- A service cover in the deck of a pallet shuttle, over the fuse and battery plugs. A technician takes it off from above.
- Datum: the shuttle's middle. The supporting faces lie 2 mm below the deck's top, and nothing may stand above the deck, because pallets pass close over it.
- Frame plates below, 8 mm thick, have M3 threads in their upper edges at x ±209, y 0 and ±215.
- Lifting bars rise and fall on both sides, inner edges at x ±226; keep about 3 mm away.
- The fixed deck begins at y ±251.
- Two sensor plates, 51 x 39 mm, lie flush in the lid at x 0, y ±195, on steel seats that are welded underneath.
- It carries no pallet, only a hand's weight.
- Indoor dust. One per shuttle, 300 a year.

Being flush decides the thickness: the supports lie 2 mm down, so the lid is 2 mm sheet. An M3 countersunk head is about 1.9 mm deep, which just fits, and six of them hold the lid at the given threads.

S355 takes the welded sensor seats and can be painted with the deck. The part is one flat laser-cut blank with no folds.

At 446 x 500 mm it stays 3 mm from each moving bar and leaves a 1 mm seam to the fixed deck at both ends. Two openings of 52 x 40 mm give the sensor plates 0.5 mm all round.

The part in build123d (millimetres):

```python
"""Deck lid."""

from build123d import *

SIDES = (-1, 1)
CLEAR = {3: 3.4, 4: 4.5, 5: 5.5, 6: 6.6, 8: 9}  # ISO 273 medium
SINK = 2.24  # ISO 10642 head, times the thread
SKIN = 2
BAR_X = 283
BAR_W = 114
BAR_GAP = 3
LID_W = 2 * (BAR_X - BAR_GAP) - BAR_W
LID_L = 500
LID_SCREWS_Y = (-215, 0, 215)
FITTING_Y = 195
FITTING = (52, 40)
SPINE_X, SPINE_T = 205, 8


def countersunk(d, points, z, deep):
    with Locations(*[(u, v, z) for u, v in points]):
        CounterSinkHole(CLEAR[d] / 2, SINK * d / 2, deep, 90)


LID_SCREWS = [(s * (SPINE_X + SPINE_T / 2), y) for s in SIDES for y in LID_SCREWS_Y]

with BuildPart() as lid:
    with BuildSketch():
        RectangleRounded(LID_W, LID_L, 1)
        with Locations(*[(0, s * FITTING_Y) for s in SIDES]):
            RectangleRounded(*FITTING, 4, mode=Mode.SUBTRACT)
    extrude(amount=SKIN)
    countersunk(3, LID_SCREWS, SKIN, SKIN)

result = lid.part
```
